We need the insulation between the copper and the steel in a motor's winding slots, good for 48 V and 130 °C. There are eight slots to a motor, so 240,000 pieces a year.

Each slot lies between two poles 45 degrees apart. Its sides are 3.75 mm from the poles' centre lines and run from 27 to 35 mm out from the motor's axis. The corners have 1.1 mm radii and the middle of the back 10 mm. A 2.6 mm mouth in the front must stay open for the winding needle.

The poles are 108 mm long. At each end sits a 2 mm plastic plate whose openings are 0.1 mm bigger all round than the slot; a saddle on top of it closes over the slot's edge. The liner goes in from one end before the second plate, and copper must not reach steel at the joints.

Copper is most likely to touch steel at the slot's ends, so the liner has to run past them. I make it 111.6 mm long: 1.8 mm of film goes into each 2 mm plate, and 0.2 mm stays free under each saddle, so the film is shut in but never buckled.

Polyester film suits 130 °C, and 0.25 mm is stiff enough to push in from one end while taking little room from the copper. The blank is a plain rectangle, die-cut and given five creases: four at the slot's corners and a wide one at the middle of the back. It follows the whole slot, including the undersides of the pole shoes, and stops at both edges of the 2.6 mm mouth, which leaves the needle its way in.

CAD program (build123d, mm):

```python
"""Slot liner. Creased film that lines the whole slot and runs on through the plate of each insulator."""

from math import cos, radians
from build123d import *

STACK_L = 116
REGISTER_L = 4
POLES = 8
POLE_W = 7.5
SHOE = 27
YOKE = 35
MOUTH = 2.6
SLOT_R = 1.1
YOKE_R = 10
HALF_POLE = 180 / POLES
POLE_L = STACK_L - 2 * REGISTER_L
LINER_T = 0.25
LINER_PLAY = 0.2
PLATE_T = 2
LINER_L = POLE_L + 2 * (PLATE_T - LINER_PLAY)


def slot(inset=0):
    """One winding slot, centred on +x, between two poles."""
    shoe, yoke, side = SHOE + inset, YOKE - inset, POLE_W / 2 + inset
    a, b = (Vector(u, -side).rotate(Axis.Z, HALF_POLE) for u in (shoe, yoke))
    k = cos(radians(HALF_POLE))
    with BuildSketch() as s:
        Polygon((shoe / k, 0), (a.X, -a.Y), (b.X, -b.Y), (yoke / k, 0), (b.X, b.Y), (a.X, a.Y), align=None)
        fillet([v for v in s.vertices() if abs(v.Y) > 1], SLOT_R - inset)
        fillet(s.vertices().sort_by(Axis.X)[-1], YOKE_R - inset)
    return s.sketch


def mouth(width):
    """The gap between two pole shoes that the winding needle runs in."""
    with BuildSketch() as s:
        with Locations((SHOE, 0)):
            Rectangle(YOKE - SHOE + 2, width)
    return s.sketch


with BuildPart() as p:
    with BuildSketch():
        add(slot())
        add([slot(LINER_T), mouth(MOUTH)], mode=Mode.SUBTRACT)
    extrude(amount=LINER_L)

result = p.part
```
